- Four of these, stacked, weigh down a narrow medical cart: at least 75 kg together, none over 25 kg, as one person lifts them in.
- Datum: the cabinet's middle, x forward. The stack stands on a steel floor that ends at x = 198, in a room from x = -178, where the mains lead rises behind it, to 220, and slides in from the rear between posts 162 mm apart. Its height may be 217 mm.
- Two M8 x 200 screws at x = -122 and -22, y = 0, hold it to threads in the 8 mm floor, with 2 mm free under them for the tips.
- On top stand a computer, with four M5 screws at x = -163 and 19, y = ±62, and a transformer with one M8 screw at x = 98, y = 0. The computer's base is flat.
- Yearly need: 240.

The job is mass in little room, at low cost, so sawn steel bar is right. A slab of 370 x 140 x 50 mm weighs 2.59 dm³ x 7.85 = 20.3 kg. Four make 81 kg and stay under the 25 kg lifting limit each. The stack is 200 mm high, and 11 mm stays free on either side as a slab slides between the posts.

The two 9 mm through holes have 16 mm counterbores, 8 mm deep. In the top slab they sink the screw heads, so the computer stands flat. The seat is then 192 mm above the floor plate, and a 200 mm screw fills the plate's 8 mm of thread. That asks for bright drawn bar, 50 h11, which is at most 0.16 mm thin, or 0.6 mm over four slabs. Hot-rolled bar may be 1.5 mm off, or 6 mm over four: a thick stack would leave the screws 2 mm of thread, and in a thin one they would bottom before they clamp.

Every slab gets the four M5 and the one M8 threads, although only the top one uses them. That keeps one part number, and any slab can lie on top.

CAD program (build123d, mm):

```python
"""Ballast slab."""

import functools
import math
from collections import namedtuple
from build123d import *

PITCH = {2.5: 0.45, 3: 0.5, 4: 0.7, 5: 0.8, 6: 1.0, 8: 1.25, 10: 1.5, 12: 1.75, 24: 1.5}  # M24 is the fine thread
CLEARANCE = {2.5: 2.9, 3: 3.4, 4: 4.5, 5: 5.5, 6: 6.6, 8: 9, 10: 11}
DRILL_POINT = 118
SUNK = 0.2  # a countersunk head lies this far under the face
BOX_X = -72
BOX_FOOT = (182, 124)
TRANSFORMER_X = 98
BALLAST_SCREWS = [(BOX_X - 50, 0), (BOX_X + 50, 0)]
SLAB = (370, 140, 50)
SLAB_X = 13
SLAB_SEAT = 42
UP = (Align.CENTER, Align.CENTER, Align.MIN)


def tan(degrees):
    return math.tan(math.radians(degrees))


Bore = namedtuple("Bore", "at d depth tap thread sink reamed", defaults=(0, 0, 0, False))


def clear(places, screw, wall, sunk=False):
    return [Bore(at, CLEARANCE[screw], wall + 0.5, sink=round(2.24 * screw + 2 * SUNK, 1) if sunk else 0) for at in places]


def tapped(places, screw, thread):
    return [Bore(at, round(screw - PITCH[screw] + 0.001, 1), round(thread + 2 * PITCH[screw], 1), screw, thread) for at in places]


@functools.cache
def drill_shape(d, depth, tap, thread, sink):
    above = 0.1  # starts clear of a curved face
    corners = [(0, above), (0, -depth - d / 2 / tan(DRILL_POINT / 2)), (d / 2, -depth)]
    if tap:
        corners += [(d / 2, -thread), (tap / 2, -thread), (tap / 2, above)]
    else:
        corners += [(d / 2, (d - sink) / 2), (sink / 2 + above, above)] if sink else [(d / 2, above)]
    return Solid.revolve(Face(Wire.make_polygon([(r, 0, z) for r, z in corners])), 360, Axis.Z)


def drill(bores):
    add([b.at * drill_shape(b.d, b.depth, b.tap, b.thread, b.sink) for b in bores], mode=Mode.SUBTRACT)


def from_above(points, z):
    return [Pos(x, y, z) for x, y in points]


def box_screws():
    return [(BOX_X + x * BOX_FOOT[0] / 2, y * BOX_FOOT[1] / 2) for x in (-1, 1) for y in (-1, 1)]


def slab_holes():
    top = SLAB[2]
    return clear(from_above(BALLAST_SCREWS, SLAB_SEAT), 8, SLAB_SEAT) + tapped(from_above(box_screws(), top), 5, 9) + tapped([Pos(TRANSFORMER_X, 0, top)], 8, 12)


with BuildPart() as slab:
    with Locations((SLAB_X, 0)):
        Box(*SLAB, align=UP)
    with Locations(from_above(BALLAST_SCREWS, SLAB_SEAT)):
        Cylinder(8, SLAB[2], align=UP, mode=Mode.SUBTRACT)
    drill(slab_holes())

result = slab.part
```
